Fine wire on its way into a coil winder is braked between two felt washers, and this part carries them. It screws into an M5 thread through a 7.94 thick aluminium bracket. The wire runs 13.5 mm in front of the bracket's face, between the felts. Each felt is 17 across, 3 thick, with a 5.2 hole. In front of them come a 1.5 disc, a spring that works at about 9.5 long, and an M5 thumb nut 18 long that sets its force by hand. The nut's rear 8 mm are bored out to 10 and go over the spring. The spring presses with up to 11 N and the wire drags sideways with up to 7 N. Make 200 a year.

The rear felt needs a flat seat 3 mm behind the wire, so 10.5 in front of the bracket. I turn the stud in one piece from free-cutting steel: an M5 end for the bracket, a 10 mm shank, a flange 17 across and 2 thick as the seat, and a 5 mm spindle. The flange supports the felt right to its rim.

The spindle is 27 long. Its first 11 are plain, so no thread chews the felts, and the outer 16 carry the thumb nut's thread. Two flats 8 apart on the shank take a spanner. A relief behind the bracket's thread lets the shoulder seat fully.

The wire's 7 N at up to 15.5 mm is 109 N mm, or 22 MPa in the 3.7 relief even without the shoulder's help. Nickel plating keeps rust off the wire and felt.

The part in OpenSCAD (millimetres):

```openscad
// Drag stud. z points forward, away from the bracket; the bracket's front face
// lies at z = BRACKET_X = -22, and the wire runs at z = WHEEL_X = -8.5.

$fn = 96;
eps = 0.01;

FLAT_8 = 7.94;
RELIEF_5 = [3.7, 2];  // DIN 76 B: diameter, width
THREAD_START_5 = 0.6;  // chamfer to below the root
FLATS_L = 6;
BRACKET_X = -22;
BRACKET_T = FLAT_8;
WHEEL_X = -8.5;
BRAKE_D = 17;
BRAKE_FELT_T = 3;
BRAKE_CAP_L = 18;

BRACKET_L = BRACKET_X - BRACKET_T;
BRAKE_DISC_X = WHEEL_X + BRAKE_FELT_T;


module spanner_flats(across, z, length) {
    for (side = [-1, 1])
        translate([side * across * 3 / 4, 0, z + length / 2 - eps / 2])
            cube([across / 2, 2 * across, length + eps], center = true);
}

// A turned piece, from [diameter, z] points.
module turned(points) {
    rotate_extrude()
        polygon([for (p = points) [p[0] / 2, p[1]]]);
}

module drag_stud() {
    seat = WHEEL_X - BRAKE_FELT_T;
    start = BRACKET_L - 1;
    end = BRAKE_DISC_X + BRAKE_CAP_L + 3;
    difference() {
        turned([
            [0, start],
            [5 - 2 * THREAD_START_5, start],
            [5, start + THREAD_START_5],
            [5, BRACKET_X - RELIEF_5[1]],
            [RELIEF_5[0], BRACKET_X - RELIEF_5[1]],
            [RELIEF_5[0], BRACKET_X],
            [10, BRACKET_X],
            [10, seat - 2],
            [BRAKE_D, seat - 2],
            [BRAKE_D, seat],
            [5, seat],
            [5, end - THREAD_START_5],
            [5 - 2 * THREAD_START_5, end],
            [0, end]
        ]);
        spanner_flats(8, BRACKET_X, FLATS_L);
    }
}

drag_stud();
```
